Link the shoulder and elbow of a robot arm, whose parallel axes are 400 mm apart. Both joints end in flanges in one plane, on the same side of the link. The shoulder's flange is 110 mm across with sixteen M5 screws on a 100 mm circle; the elbow's is 85 mm with sixteen M4 on a 77 mm circle. Each has a 40 mm spigot, 3 mm high, and a 16 mm hole for wires. These wires run from joint to joint inside the link, with plugs on their ends, so they are laid in after the joints are fitted. With 5 kg at full reach the shoulder end sees about 185 N m of bending. With the arm upright, the turret twists it with up to 200 N m. It works outdoors in rain, and 60 a year are made.

Wires with plugs can't be threaded through a closed tube, so the link is a channel, 37 mm deep, that a screwed 2 mm cover shuts. At 60 a year it is milled from 6061 plate, the hollow side first.

The ends are round, 124 mm wide at the shoulder and 114 mm at the elbow, and the waist between them is 76 mm. Under the flanges the floor is 6 mm thick, with 40 mm bores for the spigots. Between them it is thinned to 3 mm, and the side walls are 3.5 mm.

At the waist, 185 N m gives about 15 MPa. Twist is the harder case for an open channel, and therefore the cover has to carry load. Twenty-two M4 threads in bosses along the wall tie it down. The closed box then sees 200,000 / (2 × 2,650 × 2) = 19 MPa of shear in the cover. Along the waist the screws stand 36 mm apart, so each passes on 19 × 2 × 36 = 1,400 N. A fully tightened M4 of class 12.9 pulls with about 7,000 N, but its 7 mm head would press the sheet round a 4.5 mm hole with 7,000 / 22.6 = 310 MPa, and 5052 yields at about 190. With the 4,300 N that the sheet bears, friction holds about 4,300 × 0.15 = 650 N, or some 90 N m of twist. Beyond that the cover can slip in its clearance holes until the screws bear on it, with 1,400 / (4 × 2) = 175 MPa. The sheet bears that, but the arm gives a little, and the sealant is worked loose. So two things must change. Hardened 9 mm washers under the heads bring the pressure down to 7,000 / 47.7 = 150 MPa, so that the screws can be fully tightened and hold about 1,000 N each. Screws every 18 mm along the waist, in arm and cover, then pass on only 19 × 2 × 18 = 700 N each. Weaker screws would hold less. Sealant under the cover and on both flanges keeps out rain, as the spigots' bores and the flange screws' holes open into the hollow.

CAD program (build123d, mm):

```python
"""Upper arm. The shoulder's axis is the x axis, and the elbow's lies at y = -400. The flanges' plane is x = -73; the hollow side looks to -x."""

from functools import cache
from math import cos, radians, sin
from build123d import *

X = Vector(1, 0, 0)
Y = Vector(0, 1, 0)
SIDES = (-1, 1)
CENTRE = [(0, 0)]
PITCH = {2: 0.4, 3: 0.5, 4: 0.7, 5: 0.8, 6: 1, 8: 1.25, 10: 1.5, 12: 1.5, 16: 1.5, 20: 1.5}
CLEAR = {3: 3.4, 4: 4.5, 5: 5.5, 6: 6.6, 8: 9}


def polar(r, angle, centre=(0, 0)):
    return (centre[0] + r * cos(radians(angle)), centre[1] + r * sin(radians(angle)))


def ring(d, count, start=0, centre=(0, 0)):
    return [polar(d / 2, start + 360 * k / count, centre) for k in range(count)]


def grid(us, vs):
    return [(u, v) for u in us for v in vs]


def both(*sizes):
    return [side * size for size in sizes for side in SIDES]


SKIN = 3
POCKET_R = 9
SIZE_25 = dict(d=110, circle=102, m=4, out_d=85, out_circle=77, ring=24, length=34, cup=61, stator=26, seal=(85, 91, 4))
SIZE_32 = dict(d=142, circle=132, m=5, out_d=110, out_circle=100, ring=28, length=42, cup=80, stator=36, seal=(110, 118, 5))
BARREL_D = 114
LINK_PILOT = 40
LINK_FLOOR = 6
UPPER_L = 400
UPPER_X = -73
UPPER_W = 37
UPPER_WAIST = 76
UPPER_HUB_R = 62
UPPER_COVER_SCREWS = ([polar(57.5, angle) for angle in (-90, 0, 90)] + [polar(52.5, angle, (-UPPER_L, 0)) for angle in (90, 180, 270)]
                      + grid(range(-326, -73, 36), both(33.5)))  # they make the cover a wall of the box; for the turret's full torque the pitch along the waist must come down to 18


def panel(u0, u1, v0, v1, r=0):
    with BuildSketch() as s:
        with Locations(((u0 + u1) / 2, (v0 + v1) / 2)):
            RectangleRounded(u1 - u0, v1 - v0, r) if r else Rectangle(u1 - u0, v1 - v0)
    return s.sketch


def discs(d, points=CENTRE):
    with BuildSketch() as s:
        with Locations(*points):
            Circle(d / 2)
    return s.sketch


def merged(*shapes, less=(), within=None, r=0):
    """Shapes joined, others taken away, and every corner that is left rounded."""
    with BuildSketch() as s:
        add(list(shapes))
        if less:
            add(list(less), mode=Mode.SUBTRACT)
        if within:
            add(within, mode=Mode.INTERSECT)
        if r:
            ends = [(e @ t, e % t) for e in s.edges() for t in (0, 1)]
            ways = lambda v: [way for at, way in ends if (at - Vector(v)).length < 1e-4]
            fillet([v for v in s.vertices() if ways(v)[0].cross(ways(v)[1]).length > 0.02], r)
    return s.sketch


def pad(sketch, axis, start, end, mode=Mode.ADD):
    """Extrudes a sketch along X (drawn in y, z), Y (x, z) or Z (x, y) from one level to another."""
    plane = Plane.YZ if axis == X else Plane.XZ if axis == Y else Plane.XY
    extrude(Pos(axis * min(start, end)) * (plane * sketch), amount=abs(end - start), dir=axis, mode=mode)


def pocket(sketch, axis, start, end):
    pad(sketch, axis, start, end, Mode.SUBTRACT)


def on(way, level, points=CENTRE):
    """Places on the face that looks along way; the points hold the two other coordinates."""
    k = [abs(c) for c in way].index(1)
    return [Plane(origin=(*p[:k], level, *p[k:]), x_dir=Y if k == 0 else X, z_dir=way).location for p in points]


def drill(places, d, depth):
    with Locations(*places):
        Cylinder(d / 2, depth, align=(Align.CENTER, Align.CENTER, Align.MAX), mode=Mode.SUBTRACT)


def tap(places, m, depth):
    """A blind thread, with its core hole three pitches deeper."""
    drill(places, m, depth)
    drill(places, round(m - PITCH[m], 1), depth + 3 * PITCH[m])


def sink(places, d, mouth):
    with Locations(*places):
        Cone(d / 2, mouth / 2, (mouth - d) / 2, align=(Align.CENTER, Align.CENTER, Align.MAX), mode=Mode.SUBTRACT)


def seat(places, d, depth):
    """A bore that fits, with its lead-in."""
    drill(places, d, depth)
    sink(places, d, d + 1)


def output_screws(size):
    return ring(size["out_circle"], 16, 180 / 16)


def upper_arm_outline(inset=0):
    hubs = [discs(2 * (UPPER_HUB_R - inset)), discs(BARREL_D - 2 * inset, [(-UPPER_L, 0)])]
    return merged(*hubs, panel(-UPPER_L, 0, inset - UPPER_WAIST / 2, UPPER_WAIST / 2 - inset), r=30 + inset)


@cache
def make_upper_arm():
    face = UPPER_X - UPPER_W
    with BuildPart() as p:
        pad(upper_arm_outline(), X, UPPER_X, face)
        pocket(merged(upper_arm_outline(SKIN + 0.5), less=[discs(8, UPPER_COVER_SCREWS)], r=6.5), X, UPPER_X - LINK_FLOOR, face)
        pocket(panel(70 - UPPER_L, -75, -26, 26, POCKET_R), X, UPPER_X - SKIN, face)
        for y, size in ((0, SIZE_32), (-UPPER_L, SIZE_25)):
            seat(on(X, UPPER_X, [(y, 0)]), LINK_PILOT, LINK_FLOOR)
            drill(on(X, UPPER_X, [(y + u, v) for u, v in output_screws(size)]), CLEAR[size["m"]], LINK_FLOOR)
        tap(on(-X, face, UPPER_COVER_SCREWS), 4, 11.5)
    return p.part


result = make_upper_arm()
```
